The front half of an air piston that carries a magnet for outside sensors.
- Datum: the piston's middle, forwards positive. Front face at +14 mm.
- Runs in a 40 mm bore; sits on an 11.97 mm rod.
- Rear half: its 20.8 mm hub ends at +2.6 mm and passes on 9 kN of clamping. Behind the magnet it has a 32.4 mm step from -2.6 to -4.1 mm, then a 39 mm face.
- Magnet ring: 33 x 21 x 5 mm, centred, brittle.
- Split wear band: 40 x 36 x 8 mm, centred, carrying 89 N sideways.
- U-cup 40 x 32 x 5.5 mm, fitted over the front; O-ring 12 x 1.5 mm on the rod.
- In front: a 17 mm clamping face and a 33 mm rubber bumper.
- 10 bar. 8,000 a year.

A closed magnet ring can only go in from the end, so this half is a cup that the rear half shuts. I turn it from aluminium 6061-T6, which is light and doesn't divert the magnet's field.

The cup is 33.4 mm wide, with its floor at +2.6 mm, where the hub bears. The rim outside it is 36 mm and reaches back to -4.0 mm, so it backs the wear band's whole width. It stops 0.1 mm short of the rear half's face, so the clamping force goes through the hub and not through this 1.3 mm wall.

The land is 39 mm and clears the bore by 0.5 mm; only band and seal touch. The U-cup's groove has a 32 mm root and is 6 mm wide. The flange in front of it is 36.5 mm, low enough for the seal to be stretched over.

Inside, a 14.4 mm groove squeezes the O-ring by about 19% on the rod.

The model, in build123d:

```python
"""Piston guide half. Its rim reaches over the magnet and backs the wear band's whole width."""

from build123d import *

STROKE = 100
LENGTH = 105 + STROKE
TRAVEL = STROKE + 1  # the middle of the stroke's tolerance, +2/0
CAP = 27
SPIGOT_LENGTH = 8
BARREL = LENGTH - 2 * CAP
BUMPER_THICK = 3
PISTON = BARREL - 2 * SPIGOT_LENGTH - TRAVEL - 2 * BUMPER_THICK
HALF = PISTON / 2
LAND, FLANGE, FLANGE_THICK = 39, 36.5, 2
CUP_GROOVE = (32, 6)
CUP_END = HALF - FLANGE_THICK
CUP_START = CUP_END - CUP_GROOVE[1]
BAND_SEAT = 36
BAND_WIDTH = 8
MAGNET = 33
MAGNET_WIDTH = 5
RING_PLAY = 0.2  # of band and magnet in their grooves
HUB_END = (MAGNET_WIDTH + RING_PLAY) / 2
BAND_END = (BAND_WIDTH + RING_PLAY) / 2
MAGNET_ROOM, RIM_END = MAGNET + 2 * RING_PLAY, BAND_END - 0.1  # the rim stays clear, so that the hub takes the clamp
TAIL = 12
PISTON_GROOVE = (14.4, 2.1)
PISTON_RING_Z = (BAND_END + HALF) / 2
BREAK = 0.3  # edge break
CUT = Mode.SUBTRACT


def disc(d, z0, z1, mode=Mode.ADD):
    """Adds or cuts a round step on the axis."""
    with Locations((0, 0, (z0 + z1) / 2)):
        Cylinder(d / 2, abs(z1 - z0), mode=mode)


def rims(piece, *places):
    """The round edges at the given (diameter, z)."""
    return [e for e in piece.edges().filter_by(GeomType.CIRCLE) for d, z in places if (e.arc_center - Vector(0, 0, z)).length + abs(2 * e.radius - d) < 1e-3]


def piston_end():
    """What both halves share beyond the wear band; z = 0 is the middle of the piston."""
    with BuildPart() as end:
        disc(LAND, BAND_END, CUP_START)
        disc(CUP_GROOVE[0], CUP_START, CUP_END)
        disc(FLANGE, CUP_END, HALF)
        disc(TAIL, BAND_END, HALF, CUT)
        disc(PISTON_GROOVE[0], PISTON_RING_Z - PISTON_GROOVE[1] / 2, PISTON_RING_Z + PISTON_GROOVE[1] / 2, CUT)
        chamfer(rims(end, (FLANGE, HALF), (TAIL, HALF)), BREAK)
    return end.part


with BuildPart() as half:
    add(piston_end())
    disc(BAND_SEAT, -RIM_END, BAND_END)
    disc(MAGNET_ROOM, -RIM_END, HUB_END, CUT)
    disc(TAIL, HUB_END, BAND_END, CUT)
    chamfer(rims(half, (MAGNET_ROOM, -RIM_END), (BAND_SEAT, -RIM_END), (TAIL, HUB_END)), BREAK)

result = half.part
```
